Design the piston that moves the air in a 1000 µL pipette. Each 1.5 mm of travel must sweep 101 µL.

Heights are from the middle of a standing O-ring, 9 x 1.5 mm in an 11.9 mm gland, through which the piston slides in grease.

- **Shaft:** 8.4 mm in diameter, with a 5.8 mm socket in its end. The end moves between 37.35 and 18.05 mm up. The shaft pushes and turns on the piston but can't pull it.
- **Return spring:** stands 3.75 mm up, 10.4 mm inside and 11.8 mm outside, in a 12.4 mm guide. It must lift the piston with up to 7.6 N and never touch the sealing face.
- **Seal bush:** between O-ring and return spring, from 0.75 to 3.75 mm up. The piston slides through its 9.36 mm bore.
- **Cylinder:** at least 9.66 mm in bore, with its floor 22.45 mm down.

The piston comes out with the nose for steam at 121 °C for 20 minutes, and must find the shaft unseen when it goes back. Sample vapour reaches it. Volume is 50,000 a year.

101 µL in 1.5 mm is 67.3 mm², which makes the diameter 9.26 mm. An error of 0.01 mm would change the volume by 0.2%, or 2 µL in 1000. So the piston is turned from 316 stainless, which stands steam and vapour, and the sealing length is then ground and polished.

From the shaft's end to the piston's tip is 40 mm. At the top of the travel the tip is still 2.65 mm below the O-ring's middle, so its 1.2 mm lead-in stays off the seal. At the bottom it stops 0.5 mm above the floor.

The spring lifts an 11.8 mm flange, 1.5 mm thick. A 10.3 mm pilot under the flange centres the coils, which then stand 0.57 mm off the sealing face. Between pilot and sealing face is a relief 2 mm wide, where the grinding wheel runs out.

On top, a 5.6 mm stub, 4 mm long, enters the shaft's socket loosely. Its 1 mm chamfer finds the hole, and nothing has to be undone when the nose comes off.

CAD program (CadQuery, mm):

```python
"""Piston, standing on its tip: z = 0 is the tip, not the O-ring's middle."""

import cadquery as cq

PISTON_D = 9.26
PISTON_L, FLANGE_D, FLANGE_T, STUB_D, STUB_H = 38.5, 11.8, 1.5, 5.6, 4
LEAD_IN, RELIEF_D, RELIEF_W, STUB_CHAMFER, PILOT_D, PILOT_H = 1.2, 8.8, 2, 1, 10.3, 1.5

r, pilot, shoulder = PISTON_D / 2, PISTON_L - PILOT_H, PISTON_L + FLANGE_T
piston = (
    cq.Workplane("XZ")
    .polyline([
        (0, 0), (r - LEAD_IN / 3, 0), (r, LEAD_IN),
        (r, pilot - RELIEF_W), (RELIEF_D / 2, pilot - RELIEF_W), (RELIEF_D / 2, pilot),
        (PILOT_D / 2, pilot), (PILOT_D / 2, PISTON_L), (FLANGE_D / 2, PISTON_L),
        (FLANGE_D / 2, shoulder), (STUB_D / 2, shoulder),
        (STUB_D / 2, shoulder + STUB_H), (0, shoulder + STUB_H),
    ])
    .close()
    .revolve(360, (0, 0), (0, 1))
    .faces(">Z").edges().chamfer(STUB_CHAMFER)
)

result = piston
```
